In a worm drive, the thrust of the worm shaft must be passed up into the lid that the shaft hangs from. Heights are from the shaft's axis, lengths from the support's open face.

- Lid: its flat underside is 20.46 mm above the axis. It has holes for M5 screws at 17.5 mm each side, 6 and 20 mm along, and for 4 mm dowels at 12 mm each side, 13 mm along. Each dowel stands 6.5 mm below the lid.
- Bearing: 30 mm outside, 14 mm wide, put in from the open face, with a 0.5 mm shim of 22 x 29.9 behind it. The outer ring must slide in.
- A cap with two M4 screws, 19 mm each side of the axis, closes the open face.
- A 15 mm collar turns with the shaft behind the bearing.
- Thrust: 1,960 N either way.
- Room: 20 mm below the axis; 47 mm wide, but only 39 mm from 9.5 mm below the axis down.
- In grease; 200 a year.

1,960 N acting 20.5 mm below the lid tries to tip this block with 40 N m, and that sets its length. At 26 mm, the two screws farther from the tipping edge take about 920 N each, well within an M5. The two dowels take the push itself, 980 N each, or 38 MPa on the aluminium.

I mill it from 6061. The pocket is 30.01 mm across, so the outer ring slides, and 14.5 mm deep for bearing and shim. Behind it a 24 mm hole clears the turning collar and leaves a shoulder 3 mm wide. The wall that backs this shoulder is 11.5 mm thick.

The block is 45 mm wide at the lid. That leaves 1.5 mm of metal outside the cap's M4 threads and 2 mm inside, toward the pocket. Below, it tapers to a round of 18.5 mm radius about the shaft, inside the 20 mm allowed. Where the room narrows to 39 mm, the block is down to 34 mm.

CAD program (CadQuery, mm):

```python
"""Thrust support."""

from math import acos, atan2, cos, hypot, sin
import cadquery as cq

WHEEL_D = 93
AXLE_Z = WHEEL_D / 2
WALL = 5
WELL_R = 49
FLOOR_Z = AXLE_Z + WELL_R + WALL
FLANGE_Z = FLOOR_Z + 1
TROUGH_SHIM_T = 0.5
EASY, LEAD_IN = 0.01, 0.5  # a bearing's housing over its size (H7: the outer ring slides), and the chamfer at a seat's mouth
WORM_CENTRES = 35.04
WORM_Z = AXLE_Z + WORM_CENTRES
TROUGH_LID_Z = FLANGE_Z + TROUGH_SHIM_T
SUPPORT_W, SUPPORT_X, SUPPORT_TOP, DOWEL_L, DOWEL_PROUD = 45, 17.5, TROUGH_LID_Z - WORM_Z, 12, 5.5
THRUST_L = 26
THRUST_R = 18.5
THRUST_BEARING = (30, 14)
THRUST_CLEAR = 24
THRUST_CAP_SCREWS = [(-19, 0), (19, 0)]
THRUST_SHIM_T = 0.5
THRUST_SEAT = (THRUST_BEARING[0], THRUST_BEARING[1] + THRUST_SHIM_T)
THRUST_HOLES = ([(x, y) for y in (6, THRUST_L - 6) for x in (-SUPPORT_X, SUPPORT_X)], [(x, THRUST_L / 2) for x in (-12, 12)])


def bore_at(plane, spots, d, depth, tap=None, thread=0):
    """Drilled holes that go down from a plane; a tapped length is drawn at its major diameter."""
    mouth = [(tap / 2, 0), (tap / 2, -thread), (d / 2, -thread)] if tap else [(d / 2, 0)]
    points = [(0, 0), *mouth, (d / 2, -depth), (0, -depth - 0.3 * d)]
    hole = cq.Workplane("XZ").polyline(points).close().revolve(360, (0, 0, 0), (0, 1, 0)).val()
    return cq.Workplane(plane).pushPoints(spots).eachpoint(lambda loc: hole.moved(loc), useLocalCoordinates=True)


def support_outline(r, knee, top=SUPPORT_TOP):
    """A block that tapers from the height knee to the round about the worm shaft."""
    x = SUPPORT_W / 2
    angle = atan2(knee, x) - acos(r / hypot(x, knee))
    u, v = r * cos(angle), r * sin(angle)
    return (
        cq.Workplane("XY")
        .moveTo(u, v)
        .lineTo(x, knee)
        .lineTo(x, top)
        .lineTo(-x, top)
        .lineTo(-x, knee)
        .lineTo(-u, v)
        .threePointArc((0, -r), (u, v))
        .close()
    )


THRUST_SHAPE = (THRUST_R, -4.5)
SUPPORT_TAP, SUPPORT_DOWEL_DEPTH, THRUST_CAP_TAP = (11, 9.5), DOWEL_L - DOWEL_PROUD + 1, (10.5, 9.2)  # drilled, tapped

top = cq.Plane((0, SUPPORT_TOP, 0), (-1, 0, 0), (0, 1, 0))
screws, dowels = THRUST_HOLES

seat = cq.Workplane("XY").circle((THRUST_SEAT[0] + EASY) / 2).extrude(THRUST_SEAT[1])
clear = cq.Workplane("XY").circle(THRUST_CLEAR / 2).extrude(THRUST_L)

result = (
    support_outline(*THRUST_SHAPE)
    .extrude(THRUST_L)
    .cut(seat)
    .cut(clear)
    .faces("<Z")
    .edges(cq.selectors.RadiusNthSelector(0))
    .chamfer(LEAD_IN)
    .cut(bore_at(cq.Plane.named("YX"), [p[::-1] for p in THRUST_CAP_SCREWS], 3.3, THRUST_CAP_TAP[0], 4, THRUST_CAP_TAP[1]))
    .cut(bore_at(top, screws, 4.2, SUPPORT_TAP[0], 5, SUPPORT_TAP[1]))
    .cut(bore_at(top, dowels, 4, SUPPORT_DOWEL_DEPTH))
)
```
